This elbow-shaped part of a picking arm stands on the base joint and holds the shoulder joint, their axes square and crossing. Datum: the shoulder joint's seating face, on its axis. The base axis lies 46 mm behind that face.

Shoulder joint: a cartridge with a 73.95 mm body and an 88 mm flange. It takes six M3 screws on an 80 mm circle, the first toward the base, and a 3 mm dowel at 90° to that, counter-clockwise seen from the joint's output. With its leads it reaches 109 mm back.

Base joint: its bearing face is 58 mm from the shoulder axis. Your part clamps the bearing's inner ring, 40 mm inside and 51.5 mm outside. A 39.99 mm hub stands 1.85 mm proud, with eight M4 threads on a 32 mm circle from 22.5°, and dowels of 4 mm on a 24 mm circle at 0°, 135° and 225°; 0° points to the shoulder's output. A 50 mm seal runs on your part; a fixed ring ends 5 mm from the face. Plugs needing 11 mm pass the axis.

Both joints peak at 107 N m. A separate light cap may close the back. Mist outside; 10 a year.

Two bearing seats must stay square under 107 N m, so the part is milled from one block of 6061. Seats and holes are cut while the block is still square and easy to clamp.

The barrel is 88 mm outside and 74 inside. Its 7 mm wall holds the M3 threads. An 80 mm neck joins it with a 4 mm fillet, and starts 6 mm from the bearing face, 1 mm clear of the fixed ring.

The M4 screws must be tightened from inside the neck. So from 16 mm behind the seat, the barrel's side away from the neck is cut away for the key. Three M2.5 threads at the back hold the cap.

The neck's floor is 6 mm thick at the screws. It stays 0.15 mm clear of the hub, so the screws clamp the 50 mm boss onto the bearing's inner ring, at a mean radius of 22.5 mm. At 4 kN of preload each and a friction of 0.15 that carries 8 × 4000 × 0.15 × 0.0225 = 108 N m, barely the peak of 107; the dowels are the reserve. Their uneven spacing lets the housing fit one way only. An 11.2 mm hole passes the plugs.

CAD program (CadQuery, mm):

```python
"""Shoulder housing.

The origin is on the shoulder joint's axis, 10 mm in front of its seating face; +z points to its output, +x to the base joint.
"""

import math
import cadquery as cq

PITCH = {2: 0.4, 2.5: 0.45, 3: 0.5, 4: 0.7, 5: 0.8, 6: 1.0}
CLEAR = {2: 2.4, 2.5: 2.9, 3: 3.4, 4: 4.5, 5: 5.5, 6: 6.6}
COUNTERBORE = {2.5: 4.9, 3: 5.9, 4: 7.5, 5: 9, 6: 11}  # each leaves the head at least the play that the hole leaves the shank
LEAD_IN = 0.5
DOWEL_HOLE = 6
DOWEL_SLIP = 0.03
NECK_FLOOR = 8  # above a joint's bearing, under the heads of its output screws
BOSS_H = 6
HUB_PROUD = 2
CASE_DOWEL, HUB_DOWEL = 3, 4  # they clock a joint to its housing and to its link, and carry the torque that the screws' friction leaves
PLUG_HOLE = 11.2  # in the floor of each link and neck, for the plugs to pass
BLEND = 4
CAP_LINE = 5
CAP_CORNER = 5.5


class Size:
    """One size of arm joint. Its z axis is the joint's."""

    def __init__(self, od, bearing, seal, spline, cup, mount, output, dowels):
        self.od = od  # housing
        self.bearing = bearing  # crossed rollers: bore, outside, width, rollers' circle
        self.seal = seal  # bore, outside
        self.spline = spline  # circular spline: outside, width, bolt circle, screws
        self.cup = cup  # flexspline: pitch circle, length, boss, its bore, bolt circle, screws
        self.mount = mount  # screw, bolt circle
        self.output = output  # screw, bolt circle
        self.dowels = dowels  # the flexspline's screws over which a dowel stands; uneven, so that the link fits one way only
        self.case = spline[0] + 4
        self.z_flange = -bearing[2]


LARGE = Size(88, (40, 65, 10, 52), (50, 58), (70, 7.5, 62, 12), (50.8, 21.3, 32, 16, 24, 8), (3, 80), (4, 32), (0, 3, 5))


class Elbow:
    """An L-shaped housing, in the frame of the joint that it holds; its neck points along +x to the joint before."""

    def __init__(self, joint, neck_d, neck_l, neck_z, cap_z, back, crown, cavity):
        self.joint = joint
        self.neck_d = neck_d
        self.neck_l = neck_l  # axis to the bearing of the joint before
        self.neck_z = neck_z
        self.cap_z = cap_z  # where the cap begins
        self.back = back  # end of the metal
        self.crown = crown  # end of the cap
        self.cavity = cavity


SHOULDER = Elbow(LARGE, 80, 58, -56, -26, -104, -122, 60)
NX = (-1, 0, 0)
PZ = (0, 0, 1)


def ring(pcd, angles):
    return [(pcd / 2 * math.cos(math.radians(a)), pcd / 2 * math.sin(math.radians(a))) for a in angles]


def tap_depth(m, reach):
    """Blind threads for screws that enter by reach."""
    return math.ceil(reach + 3.5 * PITCH[m])


def output_seat(h, housing):
    """The boss that runs in a joint's seal, clamps its inner ring, and is centred and dowelled on its hub."""
    j, count = h.joint, h.joint.cup[5]
    seat = neck_frame(h).circle(j.seal[0] / 2).extrude(BOSS_H + 1).faces(">X").edges().chamfer(LEAD_IN)
    hub = neck_frame(h).circle(j.bearing[0] / 2 + 0.01).extrude(HUB_PROUD)
    screws = (
        neck_frame(h)
        .polarArray(j.output[1] / 2, 180 / count, 360, count)
        .circle(CLEAR[j.output[0]] / 2)
        .extrude(NECK_FLOOR)
    )
    dowels = (
        neck_frame(h, HUB_PROUD)
        .pushPoints(ring(j.cup[4], [360 * k / count for k in j.dowels]))
        .circle((HUB_DOWEL + DOWEL_SLIP) / 2)
        .extrude(DOWEL_HOLE)
    )
    plugs = neck_frame(h).circle(PLUG_HOLE / 2).extrude(NECK_FLOOR)
    return housing.union(seat).cut(hub).cut(screws).cut(dowels).cut(plugs)


def neck_frame(h, z=0):
    """The output of the joint before, in the housing's coordinates."""
    return cq.Workplane(cq.Plane(origin=(h.neck_l - z, 0, h.neck_z), xDir=PZ, normal=NX))


CAP_ANGLES = (-75, 0, 75)


def under_cap(h):
    """What the cap takes from the barrel, seen from the side."""
    far, top, line, r = h.crown - 20, -h.joint.od, -CAP_LINE, CAP_CORNER
    return (
        cq.Workplane("XZ")
        .moveTo(top, h.cap_z)
        .lineTo(line - r, h.cap_z)
        .tangentArcPoint((r, -r))
        .lineTo(line, h.back + r)
        .tangentArcPoint((r, -r))
        .lineTo(-top, h.back)
        .lineTo(-top, far)
        .lineTo(top, far)
        .close()
        .extrude(1000, both=True)
    )


def make_joint_housing(h):
    j = h.joint
    flange = (0, 0, j.z_flange)

    barrel = (
        cq.Workplane(cq.Plane(origin=flange, xDir=NX, normal=PZ))
        .circle(j.od / 2)
        .extrude(-(20 - h.crown + j.z_flange - 5))
    )
    neck = neck_frame(h, BOSS_H).circle(h.neck_d / 2).extrude(h.neck_l - BOSS_H)
    housing = (
        barrel.union(neck)
        .edges()
        .filter(lambda e: e.geomType() not in ("LINE", "CIRCLE"))
        .fillet(BLEND)
        .cut(under_cap(h))
    )
    housing = output_seat(h, housing)

    bore = cq.Workplane("XY", origin=flange).circle(j.case / 2).extrude(h.crown)
    cavity = neck_frame(h, NECK_FLOOR + 2).circle(h.cavity / 2).extrude(h.neck_l - NECK_FLOOR - 2)
    heads = (
        neck_frame(h, NECK_FLOOR)
        .circle((j.output[1] + COUNTERBORE[j.output[0]] + 1) / 2)
        .extrude(2)
    )
    mount_screws = (
        cq.Workplane("XY", origin=flange)
        .polarArray(j.mount[1] / 2, 0, 360, 6)
        .circle(j.mount[0] / 2)
        .extrude(-tap_depth(j.mount[0], 8))
    )
    case_dowel = (
        cq.Workplane("XY", origin=flange)
        .center(0, j.mount[1] / 2)
        .circle((CASE_DOWEL + DOWEL_SLIP) / 2)
        .extrude(-DOWEL_HOLE)
    )
    cap_screws = (
        cq.Workplane("XY", origin=(0, 0, h.back))
        .pushPoints(ring(j.mount[1], CAP_ANGLES))
        .circle(2.5 / 2)
        .extrude(tap_depth(2.5, 5))
    )
    return housing.cut(bore).cut(cavity).cut(heads).cut(mount_screws).cut(case_dowel).cut(cap_screws)


result = make_joint_housing(SHOULDER)
```
